- Datum: centre of the top face; depths below it.
- Job: the turning cap of a spraying drone's outrunner motor. It joins the magnet ring to the shaft and the propeller, and lets cooling air through to the windings.
- Shaft: 12 mm, pressed in; its 16 mm head bears on the top face. Depth 7 rests on a bearing's inner ring, 15.8 mm across.
- Magnet ring: bore 105.86 mm, outside 109 mm, upper edge at depth 8, bonded on. Inside it the magnets begin at depth 11 and reach in to a radius of 50.5 mm.
- Propeller hub: flat on the top face, four M4 screws at x = ±15, y = ±10.
- Fixed parts below: the bearing's outer ring up to depth 7 from radius 8.2 to 12 mm; bearing housing up to depth 7.5 within a radius of 15.5 mm, and up to depth 11 out to 25 mm; windings up to depth 7.5 from radius 34 to 49.
- Loads: 5.5 N m, 115 N of lift, up to 4,350 rpm.
- Rain and dust blow through.
- 40,000 a year.

The bell is a shallow wheel with a thick middle, a thin web and a rim. Die casting gives that shape with its windows; turning then sets the faces that must run true: bore, hub face, top and magnet spigot.

The middle is 6.2 mm thick, to give the four M4 screws their thread. It stays 1.3 mm above the bearing housing and 0.8 mm above the bearing's outer ring. The web is 3 mm thick and clears the windings by 4 mm.

Six windows let air through and leave spokes about 11 mm wide. At a radius of 28 mm, 5.5 N m puts 33 N on each; over its 17 mm length that bends it with only 10 MPa.

The spigot is 105.8 mm across, which leaves 0.03 mm all round for the bond, and the rim above it sets the ring's height. It ends 0.2 mm above the magnets. The bore is 11.98 mm, tight enough to centre the shaft. The top face stands 0.5 mm above the web, so the propeller hub bears only in the middle.

The model, in build123d:

```python
"""Motor bell. z runs up the shaft, and the top face lies at z = 57."""

import math
from build123d import *

ADD, CUT, KEEP = Mode.ADD, Mode.SUBTRACT, Mode.INTERSECT
UP = (0, 0, 1)
DOWN = (0, 0, -1)
STANDING = (Align.CENTER, Align.CENTER, Align.MIN)
PITCH = {3: 0.5, 4: 0.7, 5: 0.8, 6: 1, 8: 1.25}  # ISO 261 coarse
SHAFT_D = 12
BEARING_W = 6
BEARING_Z = (26, 44)
BELL_GRIP = 0.02
BELL_R, BELL_TOP, BELL_RIM, SPIGOT_R = 55, 57, 49, 52.9
HUB_POSTS = [(x, y) for x in (-15, 15) for y in (-10, 10)]


def slope(angle):
    return math.tan(math.radians(angle))


def polar(r, angle):
    return (r * math.cos(math.radians(angle)), r * math.sin(math.radians(angle)))


def heading(place, way):
    return tuple((place * Pos(*way)).position - place.position)


def seat(point, way=UP):
    return Location(Plane(point, z_dir=way))


def inset(points, by):
    """An anticlockwise outline with its sides moved inward, all alike or each by its own amount."""
    by, moved = by if isinstance(by, list) else [by] * len(points), []
    for k, point in enumerate(points):
        p = Vector(point)
        a, b = (p - Vector(points[k - 1])).normalized(), (Vector(points[(k + 1) % len(points)]) - p).normalized()
        moved.append(tuple(p + (b * by[k - 1] - a * by[k]) / a.cross(b).Z)[:2])
    return moved


def outline(points, radii=0, by=0):
    """A sketch of an anticlockwise outline with round corners, moved inward by so much."""
    radii, corners = radii if isinstance(radii, list) else [radii] * len(points), [Vector(p) for p in (inset(points, by) if by else points)]
    edges, ends = [], []
    for k, (p, radius) in enumerate(zip(corners, radii)):
        a, b = (corners[k - 1] - p).normalized(), (corners[(k + 1) % len(corners)] - p).normalized()
        radius = radius and max(radius - by if b.cross(a).Z > 0 else radius + by, min(radius, 0.8))
        run = radius / slope(a.get_angle(b) / 2)
        ends.append((p + a * run, p + b * run))
        if radius:
            edges.append(Edge.make_tangent_arc(p + a * run, -a, p + b * run))
        edges.append(k)
    sides = [Edge.make_line(ends[e][1], ends[(e + 1) % len(ends)][0]) if isinstance(e, int) else e for e in edges]
    return Face(Wire(sides))


def drafted(points, levels, radii=0, on=Plane.XY, mode=ADD):
    """A wall through levels (height, inset)."""
    loft([on.offset(z) * outline(points, radii, by) for z, by in levels], ruled=True, mode=mode)


def turned(profile, at=Location(), radii=0, mode=ADD):
    revolve(at * (Plane.XZ * outline(profile, radii)), Axis(at.position, heading(at, UP)), mode=mode)


def drilled(holes):
    """Holes (mouth, way, diameter, depth, kind); a blind thread's tap drill goes four pitches deeper."""
    for d, depth, kind in sorted({hole[2:] for hole in holes}):
        with Locations(*(seat(*hole[:2]) for hole in holes if hole[2:] == (d, depth, kind))):
            Cylinder(d / 2, depth, align=STANDING, mode=CUT)
            if kind == "blind":
                Cylinder((d - PITCH[d]) / 2, depth + 4 * PITCH[d], align=STANDING, mode=CUT)


BELL_HUB = BEARING_Z[1] + BEARING_W
BELL_HOLES = [((x, y, BELL_TOP), DOWN, 4, 6.2, "tap") for x, y in HUB_POSTS]
cast = False

top = BELL_TOP + 0.4
with BuildPart() as part:
    turned([(5.7, BELL_HUB - 0.4), (7.7, BELL_HUB - 0.4), (7.9, BELL_HUB + 0.8), (22.5, BELL_HUB + 0.8), (25, 53.5), (47, 53.5), (50.3, 50.5), (50.6, 46.2), (SPIGOT_R + 0.4, 46.2), (SPIGOT_R + 0.5, BELL_RIM - 0.4),
            (BELL_R, BELL_RIM - 0.4), (BELL_R - 0.2, 52.5), (50, 56.5), (24, 56.5), (23, top), (5.4, top)])
    for angle in range(0, 360, 60):  # cooling windows
        drafted([polar(28, angle - 19), polar(45, angle - 23), polar(46, angle), polar(45, angle + 23), polar(28, angle + 19)], [(53.5, 0.2), (56.5, 0)], 3, mode=CUT)
    if not cast:
        r = (SHAFT_D - BELL_GRIP) / 2
        turned([(r, BELL_HUB), (30, BELL_HUB), (30, 40), (SPIGOT_R, 40), (SPIGOT_R, BELL_RIM), (60, BELL_RIM), (60, BELL_TOP), (r + 0.5, BELL_TOP), (r, BELL_TOP - 0.5)], mode=KEEP)
        drilled(BELL_HOLES)

result = part.part
```
